Two flat joints in a motor's power connector have to keep coolant mist out to IP65. One lies between a painted housing and a base plate, the other between that plate and a cast foot. One part number should serve both.

Datum: centre of the joint, x along the motor.

- Faces: a 72 mm wide band on the housing, a 75 mm square plate, a 70 mm square foot.
- Cable opening in the plate: x from −22 to 29, 42 mm wide, corner radius 7.
- Cable window in the housing: x from 5 to 32, 42 mm wide, corner radius 7.
- First joint: M4 screws at x ±12, y ±28. Their heads sit in 8.5 mm recesses that open into the second joint.
- Second joint: M4 screws at x ±30, y ±30.
- Gap when tightened: 0.8 mm.
- Up to 120 °C, oil and coolant.
- 4,000 a year, two per motor.

Oil, coolant and 120 °C call for FKM. A flat outline is cut from sheet on a steel-rule die.

The sheet is 1 mm thick and closes to 0.8 mm, a squeeze of 20 per cent. The outline is 71 mm square with 5 mm corners, which keeps it on the housing's band and covers the foot.

All eight screw positions are punched, 4.2 mm each, so the same piece fits either joint. In each place four holes are spare. The opening matches the plate's, which leaves the cables a clear edge. The housing's window reaches 3 mm further, to x = 32, so the first joint seals on 3.5 mm there.

The narrowest seal is in the second joint. There the recesses for the screw heads end only 2.75 mm inside the foot's edge. That width has to be proven in the IP65 test.

CAD program (OpenSCAD, mm):

```openscad
// Base gasket.

$fn = 96;

GASKET_T = 1;
FOOT = 70;
FOOT_SCREW = 30;
BASE_SCREWS = [for (x = [-12, 12], y = [-28, 28]) [x, y]];
FOOT_SCREWS = [for (x = [-FOOT_SCREW, FOOT_SCREW], y = [-FOOT_SCREW, FOOT_SCREW]) [x, y]];
OPENING = [-22, 29];
OPENING_W = 42;
OPENING_R = 7;

module rounded_rectangle(width, height, r) {
    offset(r = r)
        square([width - 2 * r, height - 2 * r], center = true);
}

module opening() {
    translate([(OPENING[0] + OPENING[1]) / 2, 0])
        rounded_rectangle(OPENING[1] - OPENING[0], OPENING_W, OPENING_R);
}

module gasket() {
    linear_extrude(height = GASKET_T)
        difference() {
            rounded_rectangle(FOOT + 1, FOOT + 1, 5);
            for (p = concat(BASE_SCREWS, FOOT_SCREWS))
                translate(p)
                    circle(r = 2.1);
            opening();
        }
}

gasket();
```
